Fitters will take this lid off whenever a motor's resolver needs work, and the motor gets knocked about in between. It closes the open rear of a cast shield.

All sizes are from the shaft axis and the shield's flat rear face; looking at that face, x runs to the left and y up. The shield is 96 mm across the flats and 119 mm across the diagonals; its opening is 85 mm across the flats. M3 threads, 8 mm deep, lie at (41, 18) mm and the three quarter turns of that point, in bosses 8.2 mm across that stand out from the wall into the opening, level with the rear face. A soft rubber gasket, 1.6 mm thick and 1.6 mm wide, lies between the two, and should be squeezed by about a quarter however hard the screws are tightened. It pushes back with about 0.6 kN in all.

Plugs inside the shield come to 4 mm from the rear face, so nothing may reach deeper. The joint must hold IP65. Yearly need: 3,000.

The squeeze has to come from metal, not from the fitter's hand. A rim 1 mm wide and 1.2 mm high runs round the edge, with a pad of the same height under each screw. Both seat on the shield and leave the 1.6 mm gasket at 1.2 mm, a squeeze of 25%.

The rim swings in round the pads, so the screws stand outside the seal and their holes need no sealing. They are countersunk, which leaves no heads to catch.

Die casting in A380 gives rim, pads and holes in one shot, with no machining of the seat. The holes have 2 degrees of draft, from 3.4 mm at the pad to 3.6 mm at the countersink: straight ones would grip their core pins for 2.4 mm and be scored as the pins draw out. The plate is 3 mm thick and 92 mm across, inside the shield's edge, with its outer edge rounded to 1 mm. The gasket's 0.6 kN is 150 N a screw.

Four lips, 20 mm wide, reach 2.5 mm into the opening with about 0.3 mm of play. They centre the cover and stop short of the plugs.

The model, in build123d:

```python
"""Rear cover. z = 0 lies on the gasket, inside the rim; z points into the shield, whose rear face is at z = 1.2. The four lips centre the cover in the shield"""

from build123d import *

CLEARANCE = {3: 3.4, 4: 4.5, 5: 5.5}
REAR_OUTLINE = [(48, 26), (45, 39)]  # an eighth of it
REAR_WALL = 5.5
COVER_OUTLINE, COVER_T = [(46, 26), (44.5, 39.3)], 3
RIM_W, RIM_H, COVER_PAD_D = 1, 1.2, 5.2  # the rim and a pad under each screw seat on the shield and set the gasket's squeeze to 25%
COVER_SCREW_AT = (41, 18)


def quarters(x, y):
    """A point and its three turns about the axis."""
    return [(x, y), (-y, x), (-x, -y), (y, -x)]


def eighths(points):
    """An outline with the symmetry of a square, from the points of its first eighth."""
    quarter = [*points, *[(y, x) for x, y in reversed(points)]]
    return [quarters(x, y)[k] for k in range(4) for x, y in quarter]


def outline(points, z=0, corner=0, inset=0):
    """A polygon across the axis."""
    with BuildSketch(Plane.XY.offset(z)) as sketch:
        Polygon(*points, align=None)
        if inset:
            offset(amount=-inset, kind=Kind.INTERSECTION)
        if corner:
            fillet(sketch.vertices(), corner)
    return sketch.sketch


def facing_back(places, z):
    return [Location((x, y, z), (180, 0, 0)) for x, y in places]


COVER_SCREWS = quarters(*COVER_SCREW_AT)


def gasket_bed(z=0, play=0):
    """The inside of the cover's rim, which swings in round each screw; so the screws stand outside the seal."""
    with BuildSketch(Plane.XY.offset(z)) as bed:
        add(outline(eighths(COVER_OUTLINE), inset=RIM_W + play))
        with PolarLocations(0, 4), Locations((COVER_SCREW_AT[0] + 5, COVER_SCREW_AT[1])):
            SlotCenterToCenter(10, COVER_PAD_D + 2 * play, mode=Mode.SUBTRACT)
        fillet([v for v in bed.vertices() if max(abs(v.X), abs(v.Y)) > COVER_SCREW_AT[0] + 1], 1 - play)
    return bed.sketch


with BuildPart() as cover:
    extrude(outline(eighths(COVER_OUTLINE), RIM_H), -RIM_H - COVER_T, taper=2)
    fillet(cover.faces().sort_by(Axis.Z)[0].edges(), 1)
    extrude(gasket_bed(RIM_H), -RIM_H, taper=4, mode=Mode.SUBTRACT)
    with BuildSketch():
        with PolarLocations(REAR_OUTLINE[0][0] - REAR_WALL - 1.4, 4):
            RectangleRounded(2.4, 20, 1)
    extrude(amount=RIM_H + 2.5, taper=4)
    fillet([edge for wire in cover.faces().filter_by(Plane.XY).sort_by(Axis.Z)[1].inner_wires() for edge in wire.edges()], 0.5)
    # screw holes, narrowest at the pad, so that their core pins draw out through the countersinks
    with BuildSketch(Plane.XY.offset(RIM_H)):
        with Locations(*COVER_SCREWS):
            Circle(CLEARANCE[3] / 2)
    extrude(amount=-RIM_H - COVER_T, taper=-2, mode=Mode.SUBTRACT)
    with Locations(*facing_back(COVER_SCREWS, -COVER_T)):
        CounterSinkHole(CLEARANCE[3] / 2, 3.5, COVER_T, counter_sink_angle=90)

result = cover.part
```
